The sweeper's single front wheel turns on this axle, held between two fork legs. Sizes are from the wheel's middle, the same on both sides:
- two 6204 bearings (20 bore, 14 wide) in the wheel's hub, inner faces at 36;
- a loose 5 mm spacer ring outside each bearing;
- fork legs 7.94 thick, inner faces at 55, each with a plain 11 mm hole on the axis.

The wheel must drop out downwards with its axle once the fixings at the legs are undone. The axle does not rotate. It carries 2,100 N at rest and up to 6,000 N over paving lips. It works in water and grit close to the road. We build 100 a year.

For the wheel to drop out, nothing may project into the legs. So the axle is exactly 110 mm long and has an M10 thread in each end, in holes 22 mm deep. Screws through the legs clamp it.

The clamping carries the load by friction. An M10 screw at 27 kN with a friction of 0.15 holds 4 kN, against 3 kN a side at the worst bump.

It is turned from C45. The bearing seats are 20.01 mm for a light press, and a 25 mm middle from −36 to +36 gives both inner rings a shoulder. Each bearing's load acts 12 mm from its leg: 3,000 N × 12 mm is 36 Nm, or 49 MPa in the 20 mm section with its 10 mm hole.

Chamfers at the ends lead the bearings on. Zinc plating keeps the water off; the seats are masked so that they hold their size.

The part in FreeCAD (millimetres):

```python
"""Front axle."""

import FreeCAD as App
import Part
from FreeCAD import Vector

BOTH = (-1, 1)
FORK_GAP = 110

WHEEL_BEARING = 36  # inner faces of the two 6204 bearings, from the middle
TAP_DEPTH = 22


def make_front_axle():
    shaft = Part.makeCylinder(10.005, FORK_GAP - 2 * 0.7, Vector(0, 0, 0.7 - FORK_GAP / 2))
    collar = Part.makeCylinder(12.5, 2 * WHEEL_BEARING, Vector(0, 0, -WHEEL_BEARING))
    tips = [Part.makeCone(10.005, 9.3, 0.7, Vector(0, 0, k * (FORK_GAP / 2 - 0.7)), Vector(0, 0, k)) for k in BOTH]
    axle = shaft.multiFuse([collar] + tips).removeSplitter()
    for k in BOTH:
        axle = axle.cut(Part.makeCylinder(10 / 2, TAP_DEPTH, Vector(0, 0, k * FORK_GAP / 2), Vector(0, 0, -k)))
    return axle


result = make_front_axle()
Part.show(result)
```
